Behind the sloping front panel of a bench instrument sits a touch display with a foam gasket ahead of it. One part must hold the display against that gasket, take the push of a finger on the screen, and carry a small circuit board behind.

Take the display's centre and the panel's outer face as datum. Four M3 posts on the panel end 8 mm behind that face, at ±66.5 mm across and ±34 mm up. With the gasket squeezed correctly, the display's flat back, 105.5 × 67.2 mm, is also 8 mm behind. A central housing of 76 × 42 mm stands 3 mm further back and must not be pressed. The board is 100 × 48 mm, with M3 holes at ±45 and ±19 mm, and its near face belongs 16 mm behind the datum. Conditions are dry. Yearly need: 500.

The posts' ends and the display's back lie in one plane, 8 mm behind the panel, so a flat plate does the job. Screwed down on the posts, it squeezes the gasket by the right amount without adjustment.

I laser-cut it from 1.2 mm DC01 and zinc plate it. It measures 144 × 80 mm with 4 mm corners, which leaves about 4 mm of metal outside the post holes. Those are 3.4 mm, to clear M3.

A window of 76.6 × 42.6 mm lets the central housing through with 0.3 mm a side. Its corners have a radius of only 0.5 mm, which leaves the housing's square corners 0.2 mm. A 1 mm radius would leave them 0.01 mm, so they could catch and be pressed. What remains bears on the display's back as a frame at least 12 mm wide, so a finger's push is spread out.

Four 4.2 mm holes at ±45 and ±19 mm take pressed-in 8 mm standoffs, which put the board at 16 mm. The plate, standoffs and board can then be built up first and fitted as one.

The part in CadQuery (millimetres):

```python
"""Display bracket. Presses the display onto its gasket and carries the display board.
z = 0 is the plate's rear face, 9.2 mm behind the panel's outer face; z points toward the panel."""

import cadquery as cq

SHEET = 1.2
CLINCH_3 = 4.2
CLEAR_3 = 3.4
LCD_BACK = (76, 42)
DISPLAY_POSTS = [(i * 66.5, j * 34) for i in (-1, 1) for j in (-1, 1)]
DISPLAY_BRACKET = (144, 80)
DISPLAY_BOARD_HOLES = [(i * 45, j * 19) for i in (-1, 1) for j in (-1, 1)]

window = (
    cq.Workplane("XY")
    .rect(LCD_BACK[0] + 0.6, LCD_BACK[1] + 0.6)
    .extrude(SHEET)
    .edges("|Z")
    .fillet(0.5)  # clears the housing's square corners
)

bracket = (
    cq.Workplane("XY")
    .rect(*DISPLAY_BRACKET)
    .extrude(SHEET)
    .edges("|Z")
    .fillet(4)
    .cut(window)
    .cut(cq.Workplane("XY").pushPoints(DISPLAY_POSTS).circle(CLEAR_3 / 2).extrude(SHEET))
    .cut(cq.Workplane("XY").pushPoints(DISPLAY_BOARD_HOLES).circle(CLINCH_3 / 2).extrude(SHEET))
)

result = bracket
```
